Carries and turns the camera nose of a well probe at 500 m, and brings its leads through.

Heights in mm, upward from the seat inside the nose:
- Nose: 38 bore below 0, 46 bore from 0 to 10. Four M4 screws enter radially at 3.5. This joint must be watertight.
- Camera carrier: 36 across with flats 23 apart, its top at −8, held by two M3 screws at 13.5 radius, each midway between two of the nose's screws, so that the side camera meets its window. Leads run down the flats.
- Fixed body: starts at 11, with rotary seals for a 22 shaft at 13.5 to 20 and a 22 bush from 23 to 53.
- Thrust bearing: 12 × 26 × 9, from 54.
- Gear: 12 bore, from 68.2 to 81.2, M4 set screw at 71.7, 2 N m at most. A clip above it holds the head's weight.
- Slip ring: a 6.95 tail enters from above to 75; its deck is at 85.

Loads: 1.9 kN of water thrust upward; 2 kN side knock at −72. 120 a year.

Seals and water call for one piece of 304, turned from bar and polished where the seals run. The side knock acts 95 mm from the bush. On a 21.95 mm journal with a 7 mm bore, 190 N m gives about 185 MPa, close to yield. The bore adds only 1% to that. It stays no larger than the slip ring's tail needs because the clip's groove, 10 mm across, leaves a wall of only 1.5 mm round it.

The foot fills the nose: a 37.95 mm land with an O-ring groove, then a 45.95 mm collar with four radial M4 threads. A slot 30 × 8 mm, 8 mm deep, leads the wires out past the carrier's flats. Two M3 threads hold the carrier.

Above the journal a 3 mm taper opens the seals on assembly and ends in a shoulder, which passes the 1.9 kN to the thrust bearing. The 11.98 mm end carries bearing and gear. It has a 0.5 mm flat for the set screw and a groove for a retaining clip. It stops at 84.5, half a millimetre under the deck.

CAD program (CadQuery, mm):

```python
"""Pan spindle. Its foot plugs the nose; the long taper above the journal opens the rotary seals.

Z runs upward from the probe's lower end; the seat inside the nose, the brief's 0, lies at Z = 72.
"""

import math
import cadquery as cq

PITCH = {3: 0.5, 4: 0.7}
LEAD_IN = 0.5  # chamfer on bores and shaft ends
RUNNING_PLAY, SLIP_PLAY = 0.05, 0.02  # on the diameter

NOSE_TOP = 82
SEAL_GROOVE = 3.6  # ISO 3601 groove
SEAL_DEEP = 2.1
NOSE_BORE = 38
NOSE_SOCKET_D, NOSE_SEAT, NOSE_SCREW_Z = 46, 72, 75.5
NOSE_SCREW_ANGLES = range(45, 360, 90)
JOURNAL_D = 22
B51101_BORE = 12
THRUST_FROM = 126
THRUST_CAP_TOP = 140
PAN_FLOAT = 0.2
GEAR_FACE = 6
GEAR_HUB = 7
SPINDLE_BORE = 7
SPINDLE_FROM, NOSE_SEAL_FROM = 64, 66
SPINDLE_WAY, SPINDLE_WAY_DEEP = 30, 8
SPINDLE_FLAT = 0.5
GEAR_FROM = THRUST_CAP_TOP + PAN_FLOAT
GEAR_TOP = GEAR_FROM + GEAR_HUB + GEAR_FACE
E_CLIP_GROOVE_D = 10
E_CLIP_GROOVE = 1.25
SPINDLE_TOP = 156.5
CARRIER_WAY = 8
CARRIER_SCREWS = [(0, 27 / 2), (0, -27 / 2)]
GEAR_SET = 3.5
GEAR_SET_FLAT = 5


def round_piece(*points):
    """Revolves a (radius, height) outline about Z."""
    return cq.Workplane("XZ").polyline(points).close().revolve(360, (0, 0, 0), (0, 1, 0))


def blind_thread(d, depth):
    """A blind thread has three more pitches of core hole and the drill's point under it."""
    r = d / 2
    core, deep = r - PITCH[d] / 2, depth + 3 * PITCH[d]
    point = deep + core / math.tan(math.radians(59))
    return round_piece((0, 0), (r, 0), (r, depth), (core, depth), (core, deep), (0, point))


def groove(face, root, start, wide):
    """A square groove in an outline that runs along a round face."""
    return [(face, start), (root, start), (root, start + wide), (face, start + wide)]


def spindle_blank():
    bore, top = SPINDLE_BORE / 2, (B51101_BORE - SLIP_PLAY) / 2
    land, collar, journal = ((d - RUNNING_PLAY) / 2 for d in (NOSE_BORE, NOSE_SOCKET_D, JOURNAL_D))
    return round_piece(
        (bore, SPINDLE_FROM), (land - LEAD_IN, SPINDLE_FROM), (land, SPINDLE_FROM + LEAD_IN),
        *groove(land, NOSE_BORE / 2 - SEAL_DEEP, NOSE_SEAL_FROM, SEAL_GROOVE),
        (land, NOSE_SEAT), (collar, NOSE_SEAT), (collar, NOSE_TOP),
        (journal + 1, NOSE_TOP), (journal, NOSE_TOP + 1),
        (journal, THRUST_FROM - 3), (journal - 0.8, THRUST_FROM), (top, THRUST_FROM),
        *groove(top, E_CLIP_GROOVE_D / 2, GEAR_TOP, E_CLIP_GROOVE),
        (top, SPINDLE_TOP - LEAD_IN), (top - LEAD_IN, SPINDLE_TOP), (bore, SPINDLE_TOP),
    )


carrier_way = (
    cq.Workplane("XY", origin=(0, 0, SPINDLE_FROM))
    .slot2D(SPINDLE_WAY, CARRIER_WAY)
    .extrude(SPINDLE_WAY_DEEP)
)
gear_flat = (
    cq.Workplane("XY")
    .box(2 * SPINDLE_FLAT, B51101_BORE, GEAR_SET_FLAT)
    .translate((-B51101_BORE / 2, 0, GEAR_FROM + GEAR_SET))
)
part = spindle_blank().cut(carrier_way).cut(gear_flat)

carrier_thread = blind_thread(3, 7)
for x, y in CARRIER_SCREWS:
    part = part.cut(carrier_thread.translate((x, y, SPINDLE_FROM)))

# Drilled toward the axis of the collar
nose_thread = (
    blind_thread(4, 7)
    .rotate((0, 0, 0), (0, 1, 0), -90)
    .translate((NOSE_SOCKET_D / 2, 0, NOSE_SCREW_Z))
)
for angle in NOSE_SCREW_ANGLES:
    part = part.cut(nose_thread.rotate((0, 0, 0), (0, 0, 1), angle))

result = part
```
